In a robot's deck lift, an actuator swings a front shaft through 60 degrees, and a link makes a rear shaft follow; levers fixed to the two 25 mm shafts take these forces. They stand in pairs, 28 mm apart inside, with 12 mm pins through both: one 70 mm from the shaft's axis for the actuator, one at 38 mm for the link, whose middle runs 9.75 mm outside the pair. The link passes up to 2.8 kN in work, and twice that if the actuator stalls. The flank of one rear lever also trips inductive end switches, 56 mm from the axis. We need 1,600 a year.

One shape serves both shafts, so all four levers carry both pin holes. Each is laser cut from 8 mm S355, which welds well to the shaft and is seen by the inductive switches. The outline is a 21 mm radius round the shaft, tapering to 12 mm at the far pin.

As the link sits outside the pair, the nearer lever takes more than the whole force: 2.8 x (36 + 13.75) / 36 = 3.9 kN. At 38 mm that is 147 N m. The section through the shaft hole has 1,840 mm³, so the stress is 80 MPa, and 160 if the actuator stalls. S355 bears both.

The shaft hole is 25.2 mm, to slide on before welding. The pin holes are reamed in line afterwards, since welding could pull the two levers apart, and have a 0.5 mm lead-in.

The model, in OpenSCAD:

```openscad
// Lever.

$fn = 96;

LEAD_IN = 0.5;
LEVER_L = 70;
LINK_AT = 38;
SHAFT_D = 25;
LEVER_T = 8;
LEVER_BOSS = 21;
LEVER_TIP = 12;
PIN_D = 12;
eps = 0.01;

// Two round ends and their tangents, along x.
module arm(boss, tip, length) {
    hull() {
        circle(boss);
        translate([length, 0]) circle(tip);
    }
}

// Goes down from the origin, with a 45 degree lead-in at its mouth.
module reamed_hole(diameter, depth) {
    translate([0, 0, -depth - eps])
        cylinder(d = diameter, h = depth + 2 * eps);
    translate([0, 0, -LEAD_IN])
        cylinder(r1 = diameter / 2, r2 = diameter / 2 + LEAD_IN + eps, h = LEAD_IN + eps);
}

difference() {
    linear_extrude(LEVER_T)
        difference() {
            arm(LEVER_BOSS, LEVER_TIP, LEVER_L);
            circle(d = SHAFT_D + 0.2);
        }
    translate([LINK_AT, 0, 0]) rotate([180, 0, 0]) reamed_hole(PIN_D, LEVER_T);
    translate([LEVER_L, 0, LEVER_T]) reamed_hole(PIN_D, LEVER_T);
}
```
